A vertical slide carries small samples up and down, and something has to end its downward travel. The rail moves and its carriage stands still, so put a stop on the rail's upper end that lands on the carriage's top face.

Use the rail's mounting plane as x = 0. The rail is 9 mm wide and fills x = -6.5 to 0. A gear rack of 8 mm width is screwed to its back, filling x = 0 to 10, with its top level with the rail's. The rack has an M3 thread in its top at x = 4. The carriage fills x = -10 to -2, 20 mm wide, with a slot for the rail that ends at x = -6.55. The wall that it is screwed to, at x = -10, rises 4 mm above its top face.

On the way down the stop passes through an opening in a cover, from x = -11 to 12 and 13 mm wide. Drive and weight together press with 13 N. Traces of acid vapour are possible. We build 150 a year.

The stop has to reach past the rail's face to touch the carriage and still drop through the cover's opening. A flat plate, 18 x 9 x 3 mm, does it with one screw.

It runs from x = -9 to 9. That overlaps the carriage by 2.45 mm across the plate's 9 mm width, and leaves 2 mm or more to the opening on every side and 1 mm to the carriage's wall. The corners are rounded by 1.5 mm.

The 13 N acts at about x = -7.8, 11.8 mm from the screw. At the 3.4 mm hole 5.6 mm of width remains, so the stress is 13 x 11.8 / 8.4 = 18 MPa. The plate levers on its far edge, 5 mm behind the screw, which then carries 13 x 16.8 / 5 = 44 N.

Stainless sheet needs no coating against the vapour. It is laser cut and tumbled, with no bend or thread.

The part in FreeCAD (millimetres):

```python
"""Lift stop. The rail's mounting plane, x = 0 in the brief, lies at x = -9 here; the rail's middle is at y = 401 and its top at z = 391."""

import FreeCAD as App
import Part
from FreeCAD import Vector

HEAD_SLOT = (-19, 23)
MAST_Y = 401
MAST_Z = (251, 391)
RACK_T = 10
STOP_T = 3
RAILS = {  # rail width, height, hole pitch; block height, gap, width, length, holes along and across, thread depth
    9: (9, 6.5, 20, 10, 2, 20, 28.9, 10, 15, 3),
    12: (12, 8, 25, 13, 3, 27, 45.4, 20, 20, 3.5),
    15: (15, 10, 40, 16, 4, 32, 58.8, 25, 25, 4),
}
CLEAR = {1.6: 1.8, 2.5: 2.9, 3: 3.4, 4: 4.5, 5: 5.5}
MAST_X = HEAD_SLOT[0] + RAILS[9][3]

STOP_SCREW = Vector(MAST_X + 4, MAST_Y, MAST_Z[1] + STOP_T)

stop = Part.makeBox(RACK_T + 8, 9, STOP_T, Vector(MAST_X - 9, MAST_Y - 4.5, MAST_Z[1]))
stop = stop.makeFillet(1.5, [e for e in stop.Edges if e.BoundBox.ZLength > STOP_T / 2])
stop = stop.cut(Part.makeCylinder(CLEAR[3] / 2, STOP_T, STOP_SCREW, Vector(0, 0, -1)))

result = stop
Part.show(result)
```
